On top of a turntable's arm stands a signal lamp on a hinged foot. The foot is 52 mm across and 5 mm thick, with four holes for M4 screws on a 40 mm circle at 45 degrees to the arm; the lamp's top is 324 mm above it. The arm's flat top is 114 mm wide, has matching M4 threads 8 mm deep, and a 10 mm cable hole in the middle. A seat is wanted between the two that spreads the foot's pressure over more of the painted top. People will knock the lamp: allow 50 N at its top. It is used indoors, and 30 seats are needed each year.

A knock of 50 N at 324 mm tips the lamp with 16 N m. It tips about the foot's edge, 26 mm from the middle. The two far screws, 40 mm from that edge, then take about 190 N each, which M4 holds easily. The 64 mm square plate doesn't change that, but it spreads the edge's pressure over more of the arm's top.

The plate must not bend where it overhangs the foot by 6 mm, so it is 9.53 mm stock aluminium, laser-cut and then drilled in a jig. It is painted like the arm.

The screws pass through 4.5 mm holes into the arm, so the plate needs no threads. With 20 mm screws about 5.5 mm of thread engages, within the 8 mm there. A 10 mm hole continues the cable way.

The model, in build123d:

```python
"""Lamp plate."""

from math import cos, radians, sin, tan
from typing import NamedTuple
from build123d import *

DRILL_POINT = 140
PLATE_R = 5
SLAB_T = 9.53
LAMP_PLATE = 64
LAMP_PCD = 40
LAMP_WAY = 10
CLEAR = {2.5: 2.9, 3: 3.4, 4: 4.5, 5: 5.5, 6: 6.6, 8: 9, 10: 11}
COUNTERBORE = {3: 6.5, 4: 8, 5: 9.5, 6: 11, 8: 14, 10: 18}


def polar(r, angle):
    return (r * cos(radians(angle)), r * sin(radians(angle)))


def circle_of(pcd, count, first=0):
    return [polar(pcd / 2, first + k * 360 / count) for k in range(count)]


def above(z):
    return Plane((0, 0, z), (1, 0, 0), (0, 0, 1))


class Holes(NamedTuple):
    """A group of like holes, drilled into a face."""
    name: str
    face: Plane
    points: list
    d: float
    depth: float
    thread: tuple = ()     # size, depth
    bore: tuple = ()       # diameter, depth
    sink: float = 0
    ream: tuple = ()       # diameter, depth
    through: bool = False
    pitch: float = 0       # of a fine thread

    def places(self, lift=0):
        """Where a screw's head or a pin's middle lies, for each hole."""
        return [self.face.location * Pos(x, y, lift - (self.bore[1] if self.bore else 0)) for x, y in self.points]


def cleared(name, face, points, m, depth, sunk=0, countersunk=False):
    return Holes(name, face, points, CLEAR[m], depth, bore=(COUNTERBORE[m], sunk) if sunk else (), sink=2.24 * m * countersunk, through=True)


def drill(*groups):
    """Cuts groups of holes from the part that is being built."""
    for h in groups:
        r, deep = h.d / 2, h.depth + 0.2 * h.through
        size, step = h.thread or h.bore or h.ream or (h.d, 0)
        wide = size / 2
        if h.sink:
            wall = [(h.sink / 2, 0), (r, r - h.sink / 2), (r, -deep)]
        elif 0 < step < h.depth:
            wall = [(wide, 0), (wide, -step), (r, -step), (r, -deep)]
        else:
            wall = [(wide, 0), (wide, -deep)]
        tip = (0, -deep - r / tan(radians(DRILL_POINT / 2)))
        cutter = Solid.revolve(Face(Wire.make_polygon([(x, 0, z) for x, z in [(0, 0), *wall, tip]])), 360, Axis.Z)
        with Locations(h.face), Locations(*h.points):
            add(cutter, mode=Mode.SUBTRACT)


LAMP_SCREWS = circle_of(LAMP_PCD, 4, 45)
LAMP_PLATE_HOLES = [cleared("lamp screws", above(SLAB_T), LAMP_SCREWS, 4, SLAB_T)]

with BuildPart() as part:
    with BuildSketch():
        RectangleRounded(LAMP_PLATE, LAMP_PLATE, PLATE_R)
        Circle(LAMP_WAY / 2, mode=Mode.SUBTRACT)
    extrude(amount=SLAB_T)
    drill(*LAMP_PLATE_HOLES)

result = part.part
```
